With its box taken off for service, a 12.5 kg dispense pump has to stand on the bench without resting on its motors. Four legs under the motor plates do that, and I need the leg.

Measure from the underside of the motor plate. The motors reach 38 mm down. The box's floor is 45.8 mm down, and the legs stand on it when the box is on. At each leg the plate is 6 mm thick, with a Ø5.5 hole. On top of it, in line with the hole, stands an aluminium post with an M5 thread 12 mm deep. The leg also holds the plate to that post, against a pull of 220 N.

Someone may set the whole pump down on one leg. Spilt photoresist and solvent run across the box's floor. Yearly number: 1200.

One piece does two jobs: a screw above the shoulder and a foot below it.

The foot is 45.8 mm long, so it meets the box's floor and keeps the motors 7.8 mm off the bench. The M5 stud is 16 mm long: 6 pass through the plate and 10 engage the post, 2 short of the end of its thread. The first 3 mm stay plain, since they lie inside the plate's hole.

The pull of 220 N on an M5 thread's 14.2 mm² is 15 MPa. With the whole pump on one leg, 123 N presses on about 49 mm² of shoulder, or 2.5 MPa, which does not mark an aluminium plate.

It is turned from hexagon bar, 10 mm across flats. The bar's own flats take the spanner, so nothing needs milling. 303 stainless cuts freely and bears the spills on the floor.

The part in CadQuery (millimetres):

```python
"""Leg. Its stud holds the motor plate to an outer post. The chassis stands on four of them, in the box with its screws out or on the bench."""

from math import radians, sqrt, tan
import cadquery as cq

M5 = (5, 0.8)
BOX_T = 1.2
MOTOR_Z = 47
LEG_AF = 10
LEG_L = MOTOR_Z - BOX_T
LEG_STUD = 16


def profile(*corners):
    """Half section of a round piece, from its (radius, z) corners."""
    return cq.Workplane("XZ").polyline(corners).close()


def hexagon(af, z0, z1):
    """A hexagon with its corners chamfered at both ends."""
    r, corner = af / 2 - 0.2, af / sqrt(3) + 0.1
    drop = (corner - r) * tan(radians(30))
    envelope = profile(
        (0, z0), (r, z0), (corner, z0 + drop), (corner, z1 - drop), (r, z1), (0, z1)
    ).revolve(360, (0, 0), (0, 1))
    return (
        cq.Workplane("XY", origin=(0, 0, z0))
        .polygon(6, 2 * af / sqrt(3))
        .extrude(z1 - z0)
        .intersect(envelope)
    )


r = M5[0] / 2
stud = profile(
    (0, 0), (r, 0), (r, LEG_STUD - 0.6), (r - 0.6, LEG_STUD), (0, LEG_STUD)
).revolve(360, (0, 0), (0, 1))

result = hexagon(LEG_AF, -LEG_L, 0).union(stud)
```
